In a robot's folding forearm, two bracket faces are screwed together by four M3 screws, evenly spaced on a 14 mm circle. The outer bracket would strike the elbow's fork when the arm folds, so the faces must be held 4 mm apart and parallel. This piece fills that gap; five a year are needed. The smaller of the two faces is flat over a width of 22 mm, the other over 23.5 mm. A sampler and its 0.2 kg load hang beyond the joint and bend it with about 0.4 N m. The arm works in humid air.

Only thickness and flatness matter here, and 4 mm 5052-H32 plate has both as delivered. The piece is laser-cut, tumbled and black anodised against the damp; nothing is machined.

It is one 22 mm square, not four loose sleeves. It fills the smaller flat from edge to edge, so the 0.4 N m is taken on a broad base: from its edge to the far pair of screws is 16 mm, so these pull with only 25 N together. One piece is also easier to hold in place while the screws go in. Its corners are rounded to 4 mm.

The four holes are 4 mm for M3 screws. With 0.5 mm of play all round, the brackets' own holes set the position, and the spacer cannot bind the screws.

The model, in FreeCAD:

```python
"""Wrist spacer. Lets the wrist's cradle pass the elbow fork when the arm is folded."""

import math
import FreeCAD as App
import Part
from FreeCAD import Vector

HORN_PCD = 14
SPACER_T, SPACER_W = 4, 22


def bolt_circle(d, angles, x=0, y=0):
    return [(x + d / 2 * math.cos(math.radians(a)), y + d / 2 * math.sin(math.radians(a))) for a in angles]


def horn_holes(x=0, y=0):
    """The four holes of a servo horn; every cradle and fork is joined by this pattern."""
    return bolt_circle(HORN_PCD, range(45, 360, 90), x, y)


spacer = Part.makeBox(SPACER_W, SPACER_W, SPACER_T, Vector(-SPACER_W / 2, -SPACER_W / 2, 0))
corners = [e for e in spacer.Edges if abs(e.CenterOfMass.z - SPACER_T / 2) < 1e-6]
spacer = spacer.makeFillet(4, corners)
spacer = spacer.cut([Part.makeCylinder(2, SPACER_T + 2, Vector(x, y, -1)) for x, y in horn_holes()])

result = spacer
Part.show(result)
```
